Design the sheet that separates milk, cream or juice from the mechanism of a shut-off valve. Heights are from the pipe's axis. The sheet is clamped on a flat body face at 16.5 mm, 66 x 68 mm, by four M8 bolts on 46 x 54 mm. Inside 42 mm diameter it lies in a dished seat whose middle is at 9.5 mm, and seals on a cross wall about 6 mm thick. A 4.5 mm rubber cushion backs it. A steel stud pulls its middle up by 10 mm with up to 220 N; the stud's M8 thread runs from 13.5 to 23 mm, its plain point reaches down to 11.5 mm, and the presser above has a 14.5 mm recess with its floor at 23 mm. It meets 10 bar, product at 5 °C, cleaning agents and 105 °C steam, at 100 strokes a day for a year. We need 3,000 a year, plus spares.

Fat, cleaning agents and steam together point to PTFE. It is stiff, so the sheet is only 1.2 mm thick and leaves the springiness to the cushion. It is made as a dish, the shape in which it must seal.

The stud needs depth that the sheet hasn't got, so a 13 mm boss rises to 23 mm. It gives 9.5 mm of M8 thread and leaves 2 mm of PTFE under the stud's point. The hole is etched so that epoxy holds the stud; 220 N makes 0.9 MPa there. A 2.4 mm radius eases the boss's root, where the sheet bends most. Its flex life is still to be tested.

A land 0.15 mm high and 49 mm across concentrates the clamping round the seat. The dish runs tangentially into it, so no corner crosses the wall. I cut the piece from a sintered slab, and turn land and dish in one fine pass to keep that line smooth.

The part in CadQuery (millimetres):

```python
"""Diaphragm. The raised land is drawn free; the bolts press it on the body's face. The dish runs tangent into it, so it lies on the weir from end to end."""

import math
import cadquery as cq

FLANGE_X = 66
FLANGE_Y = 68
FLANGE_BOW = 2.5
FLANGE_R = 7
BOLT_X = 46
BOLT_Y = 54
BOLT_HOLE = 9
FACE_Z = 16.5
SEAT_R = 21
SEAT_DEPTH = 7
SEAT_EDGE_R = 12
SEAT_ARC = (SEAT_R**2 + SEAT_DEPTH**2) / (2 * SEAT_DEPTH) - SEAT_EDGE_R
SEAT_ANGLE = math.asin(SEAT_R / (SEAT_ARC + SEAT_EDGE_R))
CREST_Z = FACE_Z - SEAT_DEPTH
SHEET_T = 1.2
TAB_ROOT, TAB_TIP, TAB_L, TAB_TIP_R, TAB_ROOT_R, SHEET_INSET = 19, 15, 4.5, 1.5, 2.5, 0.1
BOSS_D, BOSS_TOP_Z, BOSS_ROOT_R, LAND_D, LAND_H = 13, 23, 2.4, 49, 0.15
LAND_Z, DISH_DEPTH = FACE_Z - LAND_H, SEAT_DEPTH - LAND_H  # the wetted face
DISH_ARC = (SEAT_R**2 + DISH_DEPTH**2) / (2 * DISH_DEPTH) - SEAT_EDGE_R
DISH_ANGLE = math.asin(SEAT_R / (DISH_ARC + SEAT_EDGE_R))
DISH_TURN_R, DISH_TURN_Z = DISH_ARC * math.sin(DISH_ANGLE), CREST_Z + DISH_ARC * (1 - math.cos(DISH_ANGLE))
ANCHOR_D = 8
ANCHOR_Z = CREST_Z + 2
ANCHOR_DRILL = 6.8
POINT_L = 2
MOUTH_Z = 55


def flange_blank():
    middle, y = FLANGE_X / 2 - SHEET_INSET, FLANGE_Y / 2 - SHEET_INSET
    x = middle - FLANGE_BOW
    tab = (
        cq.Workplane("XY")
        .polyline([(-TAB_ROOT / 2, -y), (-TAB_TIP / 2, -y - TAB_L), (TAB_TIP / 2, -y - TAB_L), (TAB_ROOT / 2, -y)])
        .close()
        .extrude(BOSS_TOP_Z)
        .edges("|Z and <Y")
        .fillet(TAB_TIP_R)
    )
    tab_root = cq.selectors.BoxSelector((-TAB_ROOT / 2 - 1, -y - 0.1, 0), (TAB_ROOT / 2 + 1, -y + 0.1, BOSS_TOP_Z))
    return (
        cq.Workplane("XY")
        .moveTo(x, -y)
        .threePointArc((middle, 0), (x, y))
        .lineTo(-x, y)
        .threePointArc((-middle, 0), (-x, -y))
        .close()
        .extrude(BOSS_TOP_Z)
        .edges("|Z")
        .fillet(FLANGE_R)
        .union(tab)
        .edges("|Z")
        .edges(tab_root)
        .fillet(TAB_ROOT_R)
        .faces(">Z")
        .workplane(origin=(0, 0, 0))
        .rarray(BOLT_X, BOLT_Y, 2, 2)
        .hole(BOLT_HOLE)
    )


def above_seat(t):
    """All that lies more than t above the body's face and its dished seat."""
    turn = ((SEAT_ARC - t) * math.sin(SEAT_ANGLE), CREST_Z + SEAT_ARC - (SEAT_ARC - t) * math.cos(SEAT_ANGLE))
    return (
        cq.Workplane("XZ")
        .moveTo(0, CREST_Z + t)
        .radiusArc(turn, t - SEAT_ARC)
        .radiusArc((SEAT_R, FACE_Z + t), SEAT_EDGE_R + t)
        .lineTo(FLANGE_Y, FACE_Z + t)
        .lineTo(FLANGE_Y, MOUTH_Z)
        .lineTo(0, MOUTH_Z)
        .close()
        .revolve(360, (0, 0), (0, 1))
    )


def behind_diaphragm(boss_d):
    """All that lies above the diaphragm's back and round its boss."""
    return (
        above_seat(SHEET_T)
        .faces(">Z")
        .workplane(origin=(0, 0, 0))
        .hole(boss_d)
        .edges("<Z")
        .fillet(BOSS_ROOT_R)
    )


diaphragm = (
    cq.Workplane("XZ")
    .moveTo(0, CREST_Z)
    .radiusArc((DISH_TURN_R, DISH_TURN_Z), -DISH_ARC)
    .radiusArc((SEAT_R, LAND_Z), SEAT_EDGE_R)
    .lineTo(LAND_D / 2, LAND_Z)
    .lineTo(LAND_D / 2 + LAND_H, FACE_Z)
    .lineTo(FLANGE_Y, FACE_Z)
    .lineTo(FLANGE_Y, MOUTH_Z)
    .lineTo(0, MOUTH_Z)
    .close()
    .revolve(360, (0, 0), (0, 1))
    .intersect(flange_blank())
    .cut(behind_diaphragm(BOSS_D))
    .faces(">Z")
    .workplane(origin=(0, 0, 0))
    .cboreHole(ANCHOR_DRILL, ANCHOR_D, BOSS_TOP_Z - ANCHOR_Z - POINT_L, BOSS_TOP_Z - ANCHOR_Z)
)

result = diaphragm
```
